A toddler presses this button on a talking toy, and it works a small switch on a circuit board. Heights are measured forward from the board's face, on the switch's axis.

- Switch: body 6 x 6 and 3.6 high; plunger 3.4 across, top at 7.3. It makes after 0.5 mm and is solid at 1.1 mm.
- Guide sleeve: 14.6 x 14.7 opening, sides bowed to about 38.5 mm radius, corners rounded to 4.45 mm, from height 13.1 to 17.3. The rim round it ends at 18.6.
- The toy's wall round the sleeve has a 17.1 x 17.2 window, inner face at 14.6. The button must not come out, even if the sleeve is lost.
- A second button sits 22 mm away.
- A thumb may push with 70 N, off centre. The switch must not take it.
- Needed: 200,000 a year.

The switch needs 0.5 mm and is solid at 1.1, so the cap has to stop itself in between. It is a hollow ABS moulding with a 1.3 mm wall, and its top at 20.3 stands 1.7 mm above the rim.

A cross-shaped stem rests on the plunger. On each side of the switch a leg ends 0.8 mm above the board, so the legs land after the switch has made and 0.3 mm before it is solid. Their tips are chamfered to 3 x 1.4 mm, so that an askew push lands near the middle of a leg. All 70 N on one tip gives 70 / 4.2 = 17 MPa, which ABS bears.

The flange is 18.5 x 18.6 mm and 1 mm thick. It stops on the sleeve and is wider than the window in front of it. It leaves 3.5 mm to the next button's flange. The mould parts at its back.

CAD program (FreeCAD, mm):

```python
"""Button cap, on the switch's axis. Its top looks toward -y and the board's face lies at y = 1.63, so a height above the board is 1.63 - y."""

import math
import FreeCAD as App
import Part
from FreeCAD import Vector

PLAY = 0.1
DRAFT = 1
BUTTON = (7.05, 7.1, 45, 4.2)
BUTTON_TOP = -18.7
BUTTON_EDGE_R = 2.4
BUTTON_WALL = 1.3
BUTTON_SEAT = -11.5
FLANGE_T = 1
FLANGE_W, STEM_W, STEM_T = 2.2, 3.6, 1.05  # the flange is wider than the shell's window, so that the cap can't leave
BUTTON_TRAVEL, STOP_X, STOP_W, STOP_T, STOP_WEB = 0.8, 6.6, 6, 1.4, 2.4
USB_H = 3.26
BOARD_Y = USB_H / 2
TACT_H = 7.3


def lean(length, angle=DRAFT):
    return abs(length) * math.tan(math.radians(angle))


def cushion(size, y, grow=0.0, inset=0.0):
    """A rounded rectangle with bowed sides, at depth y; inset moves its whole outline inward."""
    w, h, bow, corner = (s + grow for s in size)
    sag_w, sag_h = h * h / (2 * bow), w * w / (2 * bow)
    radius_w = ((h - sag_h) ** 2 + sag_w ** 2) / (2 * sag_w)
    radius_h = ((w - sag_w) ** 2 + sag_h ** 2) / (2 * sag_h)

    # the corner's centre, from the side arcs' centres at (-a, 0) and (0, -b)
    a, b = radius_w - w, radius_h - h
    p, q, d = radius_w - corner, radius_h - corner, math.hypot(a, b)
    t = (p * p - q * q + d * d) / (2 * d)
    k = math.sqrt(p * p - t * t)
    cx, cz = -a + (t * a + k * b) / d, (k * a - t * b) / d

    # the corner's arc runs between its points of tangency with the sides
    start, end = math.atan2(cz, cx + a), math.atan2(cz + b, cx)
    r = corner - inset
    (x1, z1), (xm, zm), (x2, z2) = [
        (cx + r * math.cos(angle), cz + r * math.sin(angle)) for angle in (start, (start + end) / 2, end)
    ]
    w, h = w - inset, h - inset
    points = [Vector(x, y, z) for x, z in (
        (x1, -z1), (w, 0), (x1, z1), (xm, zm),
        (x2, z2), (0, h), (-x2, z2), (-xm, zm),
        (-x1, z1), (-w, 0), (-x1, -z1), (-xm, -zm),
        (-x2, -z2), (0, -h), (x2, -z2), (xm, -zm),
        (x1, -z1),
    )]
    return Part.Wire([Part.Arc(*points[i:i + 3]).toShape() for i in range(0, 16, 2)])


def prism(size, grow, y0, y1, draft=0.0):
    """A cushion drawn from y0 to y1; with draft it narrows on its way."""
    ends = [cushion(size, y0, grow), cushion(size, y1, grow, lean(y1 - y0, draft))]
    return Part.makeLoft(ends, True, True)


def rib(at, w, h, y0, y1, draft=0.5):
    """A block along y, w by h at y1 and thicker by its draft toward y0."""
    more = 2 * lean(y1 - y0, draft)
    ends = []
    for y, m in ((y0, more), (y1, 0)):
        dx, dz = (w + m) / 2, (h + m) / 2
        corners = [Vector(at[0] + i * dx, y, at[1] + j * dz) for i, j in ((-1, -1), (1, -1), (1, 1), (-1, 1))]
        ends.append(Part.makePolygon(corners + corners[:1]))
    return Part.makeLoft(ends, True, True)


def button_body(inset, y0):
    top = BUTTON_TOP + inset
    body = prism(BUTTON, -inset, y0, top, 0.6)
    edges = [e for e in body.Edges if all(abs(v.Y - top) < 1e-4 for v in e.Vertexes)]
    return body.makeFillet(BUTTON_EDGE_R - inset, edges)


def make_button_cap():
    cap = button_body(0, BUTTON_SEAT)
    cap = cap.fuse(prism(BUTTON, FLANGE_W, BUTTON_SEAT, BUTTON_SEAT + FLANGE_T))
    cap = cap.cut(button_body(BUTTON_WALL, BUTTON_SEAT + FLANGE_T + 0.1))
    ribs = []
    for w, h in ((2 * STOP_X - 0.6, STEM_T), (STEM_T, STEM_W)):  # a cross-shaped stem stands on the switch, and braces the legs
        ribs.append(rib((0, 0), w, h, BUTTON_TOP + BUTTON_WALL - 0.2, BOARD_Y - TACT_H, 0.6))
    for way in (-1, 1):  # a leg of T section on each side of the switch
        ribs.append(rib((way * STOP_X, 0), STOP_T, STOP_W, BUTTON_SEAT + FLANGE_T / 2, BOARD_Y - BUTTON_TRAVEL, 0.6))
        ribs.append(rib((way * (STOP_X - STOP_WEB / 2), 0), STOP_WEB, STEM_T - PLAY, BOARD_Y - TACT_H, BOARD_Y - 2 * BUTTON_TRAVEL))
    for r in ribs:
        cap = cap.fuse(r).removeSplitter()
    foot = BOARD_Y - BUTTON_TRAVEL
    edges = [e for e in cap.Edges if abs(e.CenterOfMass.y - foot) < 1e-4 and abs(e.Length - STOP_T) < 1e-3]
    cap = cap.makeChamfer(STOP_W / 4, edges)  # so that a cap that is pressed askew lands near the legs' middles
    return cap.Solids[0]


result = make_button_cap()
Part.show(result)
```
